Twelve M16 cap screws of class 10.9, on a 196 mm circle, join a robot's elbow reducer to its cast aluminium link arm. The joint passes 11 kN m at peak by friction, so each screw is tightened to about 118 kN. The aluminium yields at 165 MPa and can't bear the 24 mm heads directly; something must go between. The machined seat for it is 226 mm across with a 144 mm opening in the middle, and lies inside the arm, out of the wet. Sixty robots a year each need one.

Under a bare head the pressure would be 118 kN / 212 mm² = 557 MPa, over three times what the casting stands. Loose washers would help, but a single ring also uses the metal between the screws and goes in as one piece.

It is S355, 10 mm thick, 224 mm outside and 158 inside. That fits the seat with 1 mm to spare all round and gives a band 33 mm wide. Spreading at 45° through 10 mm, each head presses on a 44 mm circle, which the band's edges trim to about 1,280 mm², or 1,040 mm² less its hole. The casting then sees 113 MPa.

The flat shape is laser cut, and the twelve 17.5 mm holes are drilled. Tumbling takes off the burrs, which would otherwise dig into the aluminium, and zinc keeps rust away.

The part in build123d (millimetres):

```python
"""A3 clamp ring."""

import math
from collections import namedtuple
from build123d import *

PITCH = {3: 0.5, 4: 0.7, 5: 0.8, 6: 1, 8: 1.25, 10: 1.5, 12: 1.75, 16: 2, 20: 2.5, 24: 3}
FINE = {10: 1, 12: 1, 16: 1.5, 23: 1, 24: 1.5, 39: 3, 40: 1.5, 50: 1.5}  # pitches of plugs, fittings and rod ends
CLEAR = {3: 3.4, 4: 4.5, 5: 5.5, 6: 6.6, 8: 9, 10: 11, 12: 13.5, 16: 17.5, 20: 22, 24: 26}
LEAD_IN = 0.8
Bolts = namedtuple("Bolts", "pcd count m")
Reducer = namedtuple("Reducer", "od pilot spigot flange body out face case_bolts out_bolts back", defaults=(0,))  # back: bore of a rear cover that carries the input gear
SIZE_500 = Reducer(325, 284, 32, 28, 68, 80, 253, Bolts(304, 24, 12), Bolts(196, 12, 16))
CLAMP_THICK = 10  # steel rings spread the screws' preload where they hold light alloy
WAYS = {"+X": (1, 0, 0), "-X": (-1, 0, 0), "+Y": (0, 1, 0), "-Y": (0, -1, 0), "+Z": (0, 0, 1), "-Z": (0, 0, -1)}
ORIGIN = (0, 0, 0)
Slot = namedtuple("Slot", "name up a b d high")
Holes = namedtuple("Holes", "name up spots d depth kind point", defaults=("drill", 140))


def facing(up, at=ORIGIN):
    """The plane at a point that looks toward up, which is a name or a direction."""
    way = Vector(WAYS.get(up, up))
    return Plane(origin=at, x_dir=(1, 0, 0) if abs(way.X) < 1e-6 else (0, 1, 0) if up in WAYS else (0, 0, 1), z_dir=way)


def place(up, at=ORIGIN, turn=0):
    return facing(up, at).location * Rot(0, 0, turn)


def polar(radius, angle):
    return radius * math.cos(math.radians(angle)), radius * math.sin(math.radians(angle))


def circle_of(bolts, up="+Z", at=ORIGIN, start=None):
    """The points of a bolt circle; they straddle the centre lines unless a first angle is given."""
    step = 360 / bolts.count
    return [tuple(facing(up, at).from_local_coords(polar(bolts.pcd / 2, (step / 2 if start is None else start) + k * step))) for k in range(bolts.count)]


def half_section(profile):
    """The sketch of a round piece, from (diameter, z) corners."""
    return Face(Wire.make_polygon([(d / 2, 0, z) for d, z in profile]))


def turned(profile, up="+Z", at=ORIGIN):
    return place(up, at, 17) * Solid.revolve(half_section(profile), 360, Axis.Z)


def oblong(up, a, b, d):
    along = (Vector(b) - Vector(a)).normalized() * d / 2
    side, a, b = facing(up).z_dir.cross(along), Vector(a), Vector(b)
    return Wire([Edge.make_line(a - side, b - side), Edge.make_three_point_arc(b - side, b + along, b + side), Edge.make_line(b + side, a + side), Edge.make_three_point_arc(a + side, a - along, a - side)])


THREADS, REAM_RUN_OUT = {"tap": PITCH, "fine": FINE}, 2


def drill_size(holes):
    """Diameter and full depth of the drill that goes first."""
    if holes.kind in THREADS:
        pitch = THREADS[holes.kind][holes.d]
        return round(holes.d - pitch + 0.01, 1), holes.depth + 3 * pitch
    return (holes.d - 0.2, holes.depth + REAM_RUN_OUT) if holes.kind == "ream" else (holes.d, holes.depth)


def cuts(feature):
    """The solids that a machined feature takes away."""
    f = feature
    if isinstance(f, Slot):
        return [Solid.extrude(Face(oblong(f.up, f.a, f.b, f.d)), facing(f.up).z_dir * f.high)]
    if isinstance(f, Holes):
        d, depth = drill_size(f)
        profile = [(0, 0.5), (f.d, 0.5), (f.d, -f.depth), *([(d, -f.depth), (d, -depth)] if f.kind != "drill" else []), (0, -depth - d / 2 / math.tan(math.radians(f.point / 2)))]
    elif f.fit and not f.island:
        profile = [(0, 0), (f.d, 0), (f.d, f.high - LEAD_IN), (f.d + 2 * LEAD_IN, f.high), (0, f.high)]
    else:
        high = -f.high if f.back else f.high
        profile = [(f.island, 0), (f.d, 0), (f.d, high), (f.island, high)]
    return [turned(profile, f.up, spot) for spot in f.spots]


def machine(features):
    """Cuts the features, one after the other, from the part that is being built."""
    for feature in features:
        add(cuts(feature), mode=Mode.SUBTRACT)


def clamp_holes(bolts):
    return Holes("screws", "+Z", circle_of(bolts, at=(0, 0, CLAMP_THICK)), CLEAR[bolts.m], CLAMP_THICK + 1)


bolts = SIZE_500.out_bolts
outside = 224

with BuildPart() as ring:
    with BuildSketch():
        Circle(outside / 2)
        Circle(bolts.pcd / 2 - 19, mode=Mode.SUBTRACT)
    extrude(amount=CLAMP_THICK)
    machine([clamp_holes(bolts)])

result = ring.part
```
